A toy's head swings from side to side on a lever that a crank moves. Datum: the pivot's axis, and the level face that the lever rests on.
- Pivot: a fixed split pin, 3.75 mm thick and 5.6 mm tall, with 4.3 mm barbs.
- Crank: a pin of the same size, its foot level with the face that the lever rests on, on a circle of 5.5 mm radius, 15.7 mm in front of the pivot. The shaft that carries it may float 0.1 mm.
- Head: 45 g, 36 mm in front of the pivot. It has a hexagon stud, 4.6 mm across flats and 3 mm long, and seats 9.7 mm up. It must not turn on the lever.
- In other models, the lever's top also carries pieces with 4.7 mm hexagon sockets, 11 and 22 mm behind the pivot, and pieces with 3.9 mm round sockets, 6.5 mm to each side of it.
- Everything goes on and off by hand.

The crank pin comes between 10.2 and 21.2 mm from the pivot, so it needs a slot, not a hole. The slot's end centres lie at 8.5 and 27 mm. It is 3.9 mm wide below and 4.9 mm above, and the barbs catch on the step while they point across the slot. That step is 0.1 mm lower than the one at the pivot, to allow for the shaft's float. Twice a turn the barbs lie along the slot and catch nothing; then the head's weight keeps the lever down on the crank, and the pivot's barbs alone hold it on.

The overhanging head tries to lift the pivot, by at most 0.44 × (36 − 10.2)/10.2 = 1.1 N, which the barbs hold easily.

A boss lifts the head to 9.7 mm. Its hexagon socket keeps the head square, and three crush ribs grip the stud. Two hexagon studs on the tail and two split pins on a short cross serve the other models.

It is one ABS moulding, 5.8 mm thick, with a channel under the tail to thin it. Windows under the barbs let plain steel form them.

CAD program (CadQuery, mm):

```python
"""Neck link. Pivots at its cross. The crank pin runs in the slot, and the head sits in the hexagon socket."""

import math
import cadquery as cq

DRAFT, DEEP_DRAFT, SHUT_DRAFT = 1, 0.55, 2.3  # small pieces, deep walls, steel that shuts on steel
WALL = 1.4
RIB = 1.2
PLAY = 0.1
FLOAT = 0.05
LEAD = 0.3
CRUSH = 0.2
CRUSH_R = 0.4
PIN_D, PIN_L, PIN_SLIT, PIN_FLAT = 3.75, 5.6, (0.9, 1), 1.6  # the slit widens from root to tip
BARB_D, BARB_W, BARB_L, BARB_CREST, BARB_RAMP = 4.3, 1.8, 1, 0.6, 35  # catch and crest under the tip; slope of the barb's back
BARB_REACH = 2.35
SOCKET_D, SOCKET_MOUTH = 3.9, 4.9
STUD_AF = 4.6
STUD_L = 3
STUD_HOLE = 2.4
BODY_Z = 25
NECK_L, NECK_W, NECK_T, NECK_BOSS_D, NECK_BOSS_H = 36, 7.4, 5.8, 8, 9.7
NECK_SLOT, CROSS_X, CROSS_D, NECK_STUDS = (8.5, 27), 6.5, 8.2, (11, 22)


def cos(degrees):
    return math.cos(math.radians(degrees))


def tan(degrees):
    return math.tan(math.radians(degrees))


def symmetric(points):
    """A half outline, closed by its mirror image across the second axis."""
    return [*points, *[(-u, v) for u, v in points[::-1] if u]]


def turned(profile):
    """A profile of (radius, z) revolved about z."""
    return cq.Workplane("XZ").polyline(profile).close().revolve(360, (0, 0, 0), (0, 1, 0))


def rod(d, z0, z1, draft=0, mouth=0, tip=0):
    """A boss, peg or hole of diameter d at z0, drafted toward z1. mouth flares it at z0, tip chamfers it at z1."""
    way, r0, r1 = math.copysign(1, z1 - z0), d / 2, d / 2 - abs(z1 - z0) * tan(draft)
    start = [(r0 + mouth, z0), (r0, z0 + way * mouth)] if mouth else [(r0, z0)]
    end = [(r1, z1 - way * tip), (r1 - tip, z1)] if tip else [(r1, z1)]
    return turned([(0, z0), *start, *end, (0, z1)])


def hexagon(across_flats, z0, z1, draft=0):
    """A hexagonal prism with corners on the y axis. Its walls lean in by draft from z0 to z1."""
    plane = cq.Plane(origin=(0, 0, z0), xDir=(0, 1, 0), normal=(0, 0, 1))
    return cq.Workplane(plane).polygon(6, across_flats / cos(30)).extrude(z1 - z0, taper=draft)


def long_slot(y0, y1, width, z0, z1, draft):
    """A slot along y, with its end centres at y0 and y1. Its walls lean in by draft from z0 to z1."""
    return (
        cq.Workplane("XY", origin=(0, (y0 + y1) / 2, z0))
        .slot2D(y1 - y0 + width, width, 90)
        .extrude(z1 - z0, taper=draft)
    )


def hexagon_stud():
    return (
        hexagon(STUD_AF, 0, STUD_L, DEEP_DRAFT)
        .intersect(rod(STUD_AF / cos(30) + PLAY, 0, STUD_L, tip=0.6))
        .cut(rod(STUD_HOLE, STUD_L, 0, DRAFT))
    )


def behind_barbs(length):
    """All that lies under the ramps on the backs of a split pin's barbs. The socket's edge meets them BARB_L under the tip."""
    edge = math.sqrt(SOCKET_D ** 2 - BARB_W ** 2) / 2
    ramp = [(x, length - BARB_L + (x - edge) * tan(BARB_RAMP)) for x in (0, BARB_D)]
    return cq.Workplane("XZ").polyline(symmetric([*ramp, (BARB_D, -BODY_Z)])).close().extrude(BARB_D, both=True)


def split_pin(length=PIN_L, slit=PIN_SLIT, d=PIN_D):
    """Stands on z = 0. Its two prongs spring along x. The barbs are ramped both ways, so the kit comes apart again by hand."""
    root, tip = slit
    gap = symmetric([(root / 2 - LEAD, 0), (root / 2, LEAD), (tip / 2, length)])
    return (
        turned([(0, 0), (BARB_D / 2, 0), (BARB_D / 2, length - BARB_CREST), (PIN_D / 2 - 0.15, length), (0, length)])
        .intersect(cq.Workplane("XY").box(2 * BARB_D, BARB_W, length, centered=(True, True, False)))
        .cut(behind_barbs(length))
        .union(rod(d, 0, length, DEEP_DRAFT, tip=0.2 + (d - PIN_D) / 2))
        .cut(cq.Workplane("XZ").polyline(gap).close().extrude(d, both=True))
    )


def barb_windows(depth, length=PIN_L, reach=BARB_REACH):
    """The two windows under a split pin's barbs, down to depth below its foot."""
    half = BARB_W / 2 + FLOAT
    top = length - BARB_CREST
    deep, shut = (top + depth) * tan(DEEP_DRAFT), (top + depth) * tan(SHUT_DRAFT)
    side = [(PIN_FLAT, top), (reach, top), (reach + shut, -depth), (PIN_FLAT - deep, -depth)]
    front = symmetric([(half, top), (half + shut, -depth)])
    return (
        cq.Workplane("XZ").polyline(side).close().extrude(BARB_D, both=True)
        .intersect(cq.Workplane("YZ").polyline(front).close().extrude(BARB_D, both=True))
        .intersect(behind_barbs(length))
        .mirror("YZ", union=True)
    )


NECK_LEDGE = PIN_L - BARB_L - PLAY - FLOAT
SLOT_LEDGE = NECK_LEDGE - PLAY  # lower by the output shaft's end play

# neck and cross
link = (
    long_slot(-NECK_L, NECK_STUDS[1], NECK_W, 0, NECK_T, DEEP_DRAFT)
    .union(cq.Workplane("XY").slot2D(2 * CROSS_X + CROSS_D, CROSS_D).extrude(NECK_T, taper=DEEP_DRAFT))
    .faces(">Z").edges().fillet(LEAD)
)

# boss with the hexagon socket
boss = (0, -NECK_L, 0)
socket_floor = NECK_BOSS_H - STUD_L - 0.5
# Three ribs flatten on a stud, and take up the moulds' scatter.
crush_ribs = (
    cq.Workplane("XY", origin=(0, -NECK_L, socket_floor))
    .polarArray((STUD_AF - CRUSH) / 2 + CRUSH_R, 0, 360, 3)
    .circle(CRUSH_R)
    .extrude(NECK_BOSS_H - LEAD - socket_floor)
)
link = (
    link.union(rod(NECK_BOSS_D, 0, NECK_BOSS_H, DEEP_DRAFT, tip=0.2).translate(boss))
    .cut(hexagon(STUD_AF + PLAY, NECK_BOSS_H, socket_floor).translate(boss))
    .cut(hexagon(STUD_AF + PLAY + 2 * LEAD, NECK_BOSS_H, NECK_BOSS_H - LEAD, 45).translate(boss))
    .union(crush_ribs)
    .cut(hexagon(STUD_AF, 0, socket_floor - RIB, DRAFT).translate(boss))
)

# stepped slot for the crank pin
for width, z0, z1 in ((SOCKET_D, 0, SLOT_LEDGE), (SOCKET_MOUTH, SLOT_LEDGE, NECK_T)):
    link = link.cut(long_slot(-NECK_SLOT[1], -NECK_SLOT[0], width, z0, z1, -DEEP_DRAFT))

# stepped hole for a split pin, and the channel under the studs
link = (
    link.cut(rod(SOCKET_D + FLOAT, 0, NECK_LEDGE, DEEP_DRAFT, mouth=LEAD))
    .cut(rod(SOCKET_MOUTH, NECK_LEDGE, NECK_T, -DRAFT))
    .cut(long_slot(6, NECK_STUDS[1], NECK_W - 2 * WALL, 0, NECK_T - WALL, DRAFT))
)

for y in NECK_STUDS:
    link = link.union(hexagon_stud().translate((0, y, NECK_T)))

for x in (CROSS_X, -CROSS_X):
    link = link.union(split_pin().translate((x, 0, NECK_T)))
    link = link.cut(barb_windows(NECK_T).translate((x, 0, NECK_T)))

result = link
```
